At the tail of our robot car a two-cell holder stands upright, with the motor driver on the other side of the same support. That support is your part; 3,000 a year.

Measure from the floor plate's top, on the car's centreline. The floor plate is 5 mm thick and has two slots, 3.6 x 5.4 mm, at 7.5 mm to each side. A deck, 3 mm thick, has its underside at 45 mm and one central slot, 3.4 x 9.4 mm. Posts hold that deck; your part must not.

The holder is 76 x 41.4 mm, centred at 21.2 mm. Its M3 holes lie at heights of 11.4 and 31 mm, at 0 and ±26 mm across. The driver uses the outer four. Two hexagon posts, 5 mm across flats, stand at ±36 mm, centred 3.5 mm ahead of the part's mid-plane.

Holder and cells weigh 107 g. A thumb pushes a cell in with up to 30 N.

The slots at top and bottom suggest a flat plate that simply plugs in. I cut it from 3 mm acrylic by laser, which also keeps the driver's solder side insulated from the holder.

Two tabs, 5 mm wide and 5 long, fill the floor's thickness. One tab, 9 mm wide, enters the deck and ends flush with its top. The body is 44.7 mm high, so 0.3 mm stays free under the deck and the posts carry it alone. At 66 mm wide it passes between the two posts.

The weight hardly matters: the cells hang about 13 mm behind the plate's middle, and that puts only some 0.3 N on the top tab. The thumb is the real load. 30 N at mid-height, over a span of 45 mm, gives 340 N mm, or 3.4 MPa.

Six 3.3 mm holes serve both sides, so the driver needs none of its own.

The model, in CadQuery:

```python
"""Battery plate. Stands in the base and is steadied by the rear deck, which doesn't bear on it; y = 0 is its foot."""

import cadquery as cq

M3_CLEAR = 3.3
BASE_T = 5
DECK_T = 3
BATTERY_PLATE_T = 3
REAR_POST = 45
BATTERY_PLATE_W = 66
TAB_W = 5
TAB_PITCH = 15
TOP_TAB_W = 9
SHOULDER_PLAY = 0.3
HOLDER_OVER_BASE, BAY_PITCH, HOLDER_HOLE_PITCH = 21.2, 19.6, 26
HOLDER_SCREWS = [(0, s * BAY_PITCH / 2) for s in (-1, 1)]
BOARD_SCREWS = [(e * HOLDER_HOLE_PITCH, s * BAY_PITCH / 2) for e in (-1, 1) for s in (-1, 1)]

height = REAR_POST - SHOULDER_PLAY
plate = (
    cq.Workplane("XY")
    .center(0, height / 2)
    .rect(BATTERY_PLATE_W, height)
    .extrude(BATTERY_PLATE_T)
    .edges("|Z")
    .fillet(3)
)
foot_tabs = (
    cq.Workplane("XY")
    .pushPoints([(-TAB_PITCH / 2, -BASE_T / 2), (TAB_PITCH / 2, -BASE_T / 2)])
    .rect(TAB_W, BASE_T)
    .extrude(BATTERY_PLATE_T)
)
top_tab = (
    cq.Workplane("XY")
    .center(0, height + (DECK_T + SHOULDER_PLAY) / 2)
    .rect(TOP_TAB_W, DECK_T + SHOULDER_PLAY)
    .extrude(BATTERY_PLATE_T)
)
screw_holes = (
    cq.Workplane("XY")
    .pushPoints([(x, y + HOLDER_OVER_BASE) for x, y in HOLDER_SCREWS + BOARD_SCREWS])
    .circle(M3_CLEAR / 2)
    .extrude(BATTERY_PLATE_T)
)

result = plate.union(foot_tabs).union(top_tab).cut(screw_holes)
```
